Cover for the base of a wheeled lobby robot. Datum: floor, midway between the drive wheels; y rearward.
- Lower edge 46 high, outline through (0, -185), (±275, -45), (±183, 121), (0, 286).
- Rests on a deck 157 high with M4 threads at (±148, -72), (±130, 120). M5 screw heads stand at (±114, 158), (±70, -145).
- Top no higher than 160: a scanner looks across it.
- Coming up through it: scanner, 76 across, at (0, -120); column, cables and more screw heads, x ±150, y ±40; battery 180 × 150 at y 115, with ears to x ±111.
- Fourteen 18 mm ultrasonic heads, 86 high, in pairs 32 apart, looking 0, ±31, ±94 and ±150 degrees from ahead.
- Rear: M5 contacts at x ±30, 105 high; 12 mm receivers at x ±20 and an 8 mm socket at x -58, 132 high; sensor sight lines at (±123, 226), 76 high.
- Kicks of 70 N.
- 300 a year.

A closed ring this size hides its fixings best if it drops over the deck like a lid. I vacuum form it in one piece from 6 mm ABS; for 300 a year the tool is far cheaper than a mould. The draw spreads a footprint of 0.195 m² over 0.35 m² of shell, so 6 mm thins to 3.3 on average; 3 mm sheet would leave only 1.7. The hot sheet is blown up before the tool rises into it, so that top and walls thin alike. Where the top still comes out over 3 mm, its underside is milled to 3 when the holes are cut, or it would stand above 160. The walls lean inward, from about 4 degrees in the hollows to 13 at the rear lobe, so the shell comes off the tool upward.

The top panel lies on the deck at 157 and ends at 160, just under the scanner's view. Its outer edge is rounded to 6 mm. Four 4.5 mm holes take the screws, and two 11 mm holes clear the rear M5 heads.

One opening with stepped sides lets scanner, column, cables and battery through. It is 164 wide at the scanner, 314 at the column and 230 at the battery's ears, so a rim of panel remains all round.

Sensor holes are cut after forming, each square to the surface where its line of sight leaves.

The model, in build123d:

```python
"""Base shell."""

import math
from functools import cache
from build123d import *

CHASSIS_T = 6.35
SHEET = 2.28
FORMED = 3
SEAM = 0.25
CLEAR = {2.5: 2.9, 3: 3.4, 4: 4.5, 5: 5.5, 6: 6.6}


def row(z, half, front, back, n=2.0, x=0, y=0, lobes=0.0, dip=0, tilt=0):
    """A section: height, half width, depth in front and behind, fullness (2 is an ellipse), middle, three lobes, a saddle, and a tilt about its inner edge."""
    return (z, half, front, back, n, x, y, lobes, dip, tilt)


RIM_Z = 18
BASE_Z = 46
SLOT_Z = 160
KNEE_Z = 500
ARM_X = 228
SKIN = {  # rows, sections in the loft, points round each
    "rim": ((row(RIM_Z, 254, 251, 227, y=24, lobes=0.16), row(32, 256, 253, 229, y=24, lobes=0.16), row(56, 258, 255, 231, y=24, lobes=0.16)), 4, 30),
    "base": ((row(35, 256, 253, 229, y=24, lobes=0.16), row(90, 251, 247, 223, y=24, lobes=0.155), row(135, 244, 239, 216, y=23, lobes=0.145), row(SLOT_Z, 239, 233, 211, y=22, lobes=0.135)), 5, 30),
    "skirt": ((row(150, 239, 234, 210, y=22, lobes=0.138), row(190, 226, 223, 202, y=20, lobes=0.125), row(260, 200, 199, 180, y=10, lobes=0.12), row(340, 166, 170, 147, y=-2, lobes=0.11),
               row(420, 130, 135, 115, y=-10, lobes=0.07), row(480, 109, 110, 99, y=-12, lobes=0.02), row(515, 103, 102, 95, y=-12)), 10, 30),
    "hip": ((row(485, 104, 116, 85), row(540, 110, 115, 89, 2.1), row(640, 133, 115, 103, 2.3), row(740, 148, 114, 112, 2.4), row(800, 140, 107, 107, 2.4), row(845, 129, 100, 98, 2.4)), 10, 24),
    "chest": ((row(815, 136, 104, 103, 2.4), row(870, 127, 98, 95, 2.4), row(940, 143, 104, 98, 2.9), row(1000, 163, 108, 104, 3.5), row(1070, 179, 104, 110, 4.1), row(1128, 184, 90, 109, 4.5),
               row(1168, 181, 78, 103, 4.5, dip=3), row(1189, 166, 71, 96, 3.9, dip=8), row(1201, 130, 60, 81, 3.1, dip=7), row(1210, 88, 48, 60, 2.4, dip=10), row(1208, 56, 37, 41, dip=5), row(1207, 26, 24, 24)), 28, 32),
    "head": ((row(1246, 36, 39, 35), row(1265, 56, 63, 54), row(1285, 73, 82, 70), row(1310, 89, 95, 89, 2.05), row(1345, 104, 104, 108, 2.15), row(1385, 110, 108, 117, 2.2),
              row(1420, 105, 105, 114, 2.2), row(1455, 90, 92, 98, 2.15), row(1482, 65, 67, 70), row(1498, 33, 34, 35), row(1503, 5, 5, 5)), 18, 20),
    "arm": ((row(950, 37, 37, 37, x=ARM_X), row(1000, 38, 40, 40, x=ARM_X), row(1045, 39, 43, 43, x=ARM_X), row(1070, 41, 45, 45, x=230, tilt=26), row(1078, 47, 47, 47, x=234, tilt=58),
             row(1080, 49, 48, 48, x=230, tilt=90)), 12, 16),
    "forearm": ((row(680, 20, 24, 24, x=ARM_X), row(740, 28, 30, 30, x=ARM_X), row(800, 34, 34, 34, x=ARM_X), row(850, 35, 35, 35, x=ARM_X), row(885, 35, 35, 35, x=ARM_X),
                 row(902, 30.5, 30.5, 30.5, x=ARM_X), row(913, 21, 21, 21, x=ARM_X), row(918, 11, 11, 11, x=ARM_X)), 20, 12),
    "palm": ((row(612, 9, 33, 33, 3.7, x=ARM_X), row(625, 12, 37, 37, 3.7, x=ARM_X), row(655, 15, 35, 34, 2.8, x=ARM_X), row(675, 18, 27, 27, x=ARM_X), row(689.5, 20, 24, 24, x=ARM_X)), 7, 16),
}
SONAR_Z, SONAR_D, SONAR_APART = 86, 18, 32
SONAR_PAIRS = ((0, -100, -90), (122, -46, -59), (122, -46, 4), (-122, -46, 239), (-122, -46, 176),  # from a point, toward a bearing
               (0, 140, 60), (0, 140, 120))
DOCK_X, DOCK_Z, RECEIVER_AT, RECEIVER_D = 30, 105, (20, 132), 12
SOCKET_X, SOCKET_D = -58, 8  # 5.5 x 2.1 socket for a cable charger, beside the dock receivers
CHASSIS_Z = 66
FLOOR_Z = CHASSIS_Z + CHASSIS_T


def both(*points):
    """Each point and its mirror image across the middle plane."""
    return [(side * x, *rest) for x, *rest in points for side in (1, -1)]


CASTERS = both((182, -123), (84, 199))
POSTS = both((70, -145), (116, -34), (116, 34), (114, 158))
BASE_SCREWS = both((148, -72), (130, 120))
CARRIER_X = 145
BATTERY = (180, 150, 135)
BATTERY_Y = 115
SCANNER_Y = -120
SCANNER_D = 76
CLIFF_DIP = 22
CLIFF_UP = 18
CORNER_BEARING = 35
CORNER_OUT = 8
CORNER_WINDOW = 12
CUT = Mode.SUBTRACT


def evened(rows, count):
    """Rows at even steps on a smooth curve through the given ones."""
    steps = [math.hypot(b[0] - a[0] + b[9] - a[9], max(abs(v - u) for u, v in zip(a[1:4], b[1:4]))) for a, b in zip(rows, rows[1:])]
    rates = [[(v - u) / h for u, v in zip(a, b)] for a, b, h in zip(rows, rows[1:], steps)]
    slopes = [rates[0], *([(p * k + q * h) / (h + k) if p * q else 0 for p, q in zip(a, b)] for a, b, h, k in zip(rates, rates[1:], steps, steps[1:])), rates[-1]]
    out = []
    for i in range(count):
        s, k = i * sum(steps) / (count - 1), 0
        while k < len(steps) - 1 and s > steps[k]:
            s, k = s - steps[k], k + 1
        t, h = s / steps[k], steps[k]
        out.append([(1 + 2 * t) * (1 - t) ** 2 * a + t * (1 - t) ** 2 * h * p + t * t * (3 - 2 * t) * b + t * t * (t - 1) * h * q for a, b, p, q in zip(rows[k], rows[k + 1], slopes[k], slopes[k + 1])])
    return out


def on_section(section, angle):
    z, half, front, back, n, x, y, lobes, dip, tilt = section
    c, s = math.cos(angle), math.sin(angle)
    r = (0.3 + 0.7 * (abs(c) ** n + abs(s) ** n) ** (-1 / n)) * (1 - lobes * math.sin(3 * angle) + lobes / 15 * math.cos(6 * angle))
    depth, out = (back + front) / 2 + (back - front) / 2 * s, half * (1 + r * c)
    return Vector(x - half + out * math.cos(math.radians(tilt)), y + depth * r * s, z + out * math.sin(math.radians(tilt)) - dip * s * s)


@cache
def skin(name, wall=0.0):
    """A link's smooth outer body, or what lies a wall inside it. Its ends are flat."""
    rows, along, around = SKIN[name]
    sections, wires = evened(rows, 10 * (along - 1) + 1), []
    for i in range(0, len(sections), 10):
        below, here, above = sections[max(i - 1, 0)], sections[i], sections[min(i + 1, len(sections) - 1)]
        points = []
        for a in (2 * math.pi * k / around for k in range(around)):
            rise = on_section(above, a) - on_section(below, a)
            normal = (on_section(here, a + 0.01) - on_section(here, a - 0.01)).cross(rise).normalized()
            point = on_section(here, a) - normal * wall
            if here in (below, above):
                up = Vector(0, 0, 1).rotate(Axis.Y, -here[9])
                lean = normal.dot(up)
                point += rise * (wall * lean / rise.dot(up)) if abs(lean) < 0.85 else up * wall * (lean - round(lean))
            points.append(point)
        wires.append(Wire([Edge.make_spline(points, periodic=True, parameters=list(range(around + 1)))]))
    return Solid.make_loft(wires)


def spot(name, start, way, wall=0.0):
    """The place where a line from inside leaves a skin, with z along the normal there."""
    point, normal = max(skin(name, wall).find_intersection_points(Axis(start, way)), key=lambda hit: hit[0].dot(Vector(way)))
    return Plane(point, x_dir=Vector(0, 0, 1).cross(normal), z_dir=normal).location


def zone(x=(-400, 400), y=(-400, 400), z=(0, 1600)):
    (x0, x1), (y0, y1), (z0, z1) = sorted(x), sorted(y), sorted(z)
    return Solid.make_box(x1 - x0, y1 - y0, z1 - z0, Plane((x0, y0, z0)))


def outline(points, radius=0):
    """A closed outline, with its corners rounded."""
    if sum(a[0] * b[1] - a[1] * b[0] for a, b in zip(points, [*points[1:], points[0]])) < 0:
        points = points[::-1]
    with BuildSketch() as sketch:
        Polygon(*points, align=None)
        if radius:
            fillet(sketch.vertices(), radius)
    return sketch.sketch


def symmetric(points, radius=0):
    return outline([*points, *((-x, y) for x, y in reversed(points) if x)], radius)


def drills(points, d, plane=Plane.XY, span=(-300, 300)):
    """Holes square to a plane."""
    return [Solid.make_cylinder(d / 2, span[1] - span[0], Plane(plane.from_local_coords((x, y, span[0])), z_dir=plane.z_dir)) for x, y in points]


def sonar_places():
    places = []
    for x, y, bearing in SONAR_PAIRS:
        way = Vector(1, 0, 0).rotate(Axis.Z, bearing)
        places += [spot("base", Vector(x, y, SONAR_Z) + way.cross(Vector(0, 0, k * SONAR_APART / 2)), way) for k in (1, -1)]
    return places


def dock_places():
    return [spot("base", (x, 100, z), (0, 1, 0)) for x, z in both((DOCK_X, DOCK_Z))]


def receiver_places():
    return [spot("base", (x, 100, z), (0, 1, 0)) for x, z in both(RECEIVER_AT)]


def socket_place():
    return spot("base", (SOCKET_X, 100, RECEIVER_AT[1]), (0, 1, 0))


def corner_places():
    """On the chassis plate over the rear casters, with -y outward."""
    return [Pos(x, y, FLOOR_Z) * Rot(0, 0, math.copysign(90 + CORNER_BEARING, x)) * Pos(0, -CORNER_OUT) for x, y in CASTERS[2:]]


CORNER_SEAT = Rot(90 + CLIFF_DIP, 0, 0) * Pos(0, CLIFF_UP, SHEET)  # on a corner bracket, with z along the sensor's line of sight


def corner_windows():
    return [spot("base", sight.origin, sight.z_dir) for sight in (Plane(place * CORNER_SEAT) for place in corner_places())]


def base_body(wall=0.0):
    with BuildPart() as part:
        add(skin("base", wall))
        if wall:
            add(zone(z=(SLOT_Z - wall, KNEE_Z)), mode=CUT)
        fillet(part.faces().sort_by(Axis.Z)[-1].edges(), 2 * FORMED - wall)
    return part.part


def base_opening():
    front, half, wing, rear = SCANNER_Y - SCANNER_D / 2 - 3, BATTERY[0] / 2 + 8, 48, BATTERY_Y + BATTERY[1] / 2
    return symmetric([(82, front), (82, -wing), (CARRIER_X + 12, -wing), (CARRIER_X + 12, wing), (half + 17, wing), (half + 17, BATTERY_Y + 24), (half, BATTERY_Y + 36), (half, rear + 6), (40, rear + 34)], 10)


with BuildPart() as part:
    add(base_body() & zone(z=(BASE_Z + SEAM, KNEE_Z)))
    add(base_body(FORMED), mode=CUT)
    extrude(Plane.XY.offset(SLOT_Z) * base_opening(), FORMED + 1, both=True, mode=CUT)
    add(drills(BASE_SCREWS, CLEAR[4]) + drills(POSTS[-2:], 11), mode=CUT)
    with Locations(sonar_places()):
        Cylinder(SONAR_D / 2, 16, mode=CUT)
    with Locations(dock_places()):
        Cylinder(CLEAR[5] / 2, 16, mode=CUT)
    with Locations(receiver_places()):
        Cylinder(RECEIVER_D / 2, 16, mode=CUT)
    with Locations(corner_windows()):
        Cylinder(CORNER_WINDOW / 2, 16, mode=CUT)
    with Locations(socket_place()):
        Cylinder(SOCKET_D / 2, 16, mode=CUT)

result = part.part
```
